Background: under a drone's spray tank sits a manifold with a suction filter inside. This plug closes the manifold from below and brings the filter out with it for cleaning.

Datum: the manifold's flat underside, depths measured upward into it.
- Thread M27 × 2, from 1.5 mm to 15 mm deep, behind a plain mouth of 28 mm.
- Rubber gasket 26.6 × 38 × 3 mm, pressed to 2.4 mm on the underside. It must come away with the plug.
- The filter's foot is 16.08 mm across and 7 mm long. The shoulder above it has to sit 10.6 mm deep.
- Turned by hand in wet gloves, without tools.
- The tank's liquid stands about 0.6 m above, and the mix contains fertiliser.
- Ground clearance below the underside is 109 mm, and the manifold leans 9°. The filter's top stands 84 mm above the underside.
- 400 a year.

The load is small: 0.6 m of liquid gives about 6 kPa, or 3 to 4 N on the plug. What counts is a thread that doesn't corrode or seize after months in fertiliser. Acetal does that, and as everything is round, the plug is turned from rod.

The shank stands 13 mm above the gasket's seat; with the gasket at 2.4 mm, its top sits 10.6 mm deep and carries the filter's shoulder. The foot presses into a 16 mm socket, 8 mm deep, with 0.08 mm of interference, so the filter follows the plug out.

At the root is a plain collar, 27 mm across and 1.3 mm high. The gasket's 26.6 mm bore grips it and stays on. A relief of 24 mm above it gives the threading tool a run-out and leaves about four turns engaged.

The head is 44 mm across and 12 mm high. Wet gloves would slip on a smooth one, so it has a straight knurl of 1.6 mm pitch: 86 grooves, 0.7 mm deep. At their floors the head is still 42.6 mm across and covers the whole gasket.

To come out, the filter has to drop 84 mm. The head's bottom then lies 84 + 2.4 + 12 = 98.4 mm below the underside, and with the lean about 9 mm stay free above the ground.

CAD program (CadQuery, mm):

```python
"""Filter plug. Turned by its knurled head; the origin lies on the head's face under the gasket, 2.4 mm below the manifold's underside."""

import cadquery as cq

BUNG_D = 27
BUNG_L = 13
BUNG_HEAD = (44, 12)
BUNG_COLLAR = 1.3
BUNG_RELIEF = (24, 3)
BUNG_SOCKET = (16, 8)
BUNG_KNURL = (86, 0.7)  # grooves and their depth; 1.6 pitch

BUNG_SHANK = [(BUNG_D / 2 - 1.3, BUNG_L), (BUNG_D / 2, BUNG_L - 0.75)]
BUNG_GRIP = [(BUNG_HEAD[0] / 2, 0), (BUNG_HEAD[0] / 2, 1 - BUNG_HEAD[1]), (BUNG_HEAD[0] / 2 - 1, -BUNG_HEAD[1])]

(relief_d, relief), (knurls, depth) = BUNG_RELIEF, BUNG_KNURL
mouth = depth + 0.05  # a groove's cutter ends just outside the head
groove = [(BUNG_D / 2, BUNG_COLLAR + relief), (relief_d / 2, BUNG_COLLAR + relief), (relief_d / 2, BUNG_COLLAR), (BUNG_D / 2, BUNG_COLLAR)]

plug = (
    cq.Workplane("XZ")
    .polyline([(0, BUNG_L), *BUNG_SHANK, *groove, (BUNG_D / 2, 0), *BUNG_GRIP, (0, -BUNG_HEAD[1])])
    .close()
    .revolve(360, (0, 0, 0), (0, 1, 0))
    .faces(">Z")
    .workplane(origin=(0, 0, BUNG_L))
    .hole(*BUNG_SOCKET)
)

# knurl
grooves = (
    cq.Sketch()
    .parray(BUNG_HEAD[0] / 2 - depth, 0, 360, knurls)
    .polygon([(0, 0), (mouth, -mouth), (mouth, mouth), (0, 0)])
)
knurl = cq.Workplane("XY", origin=(0, 0, -BUNG_HEAD[1])).placeSketch(grooves).extrude(BUNG_HEAD[1])

result = plug.cut(knurl)
```
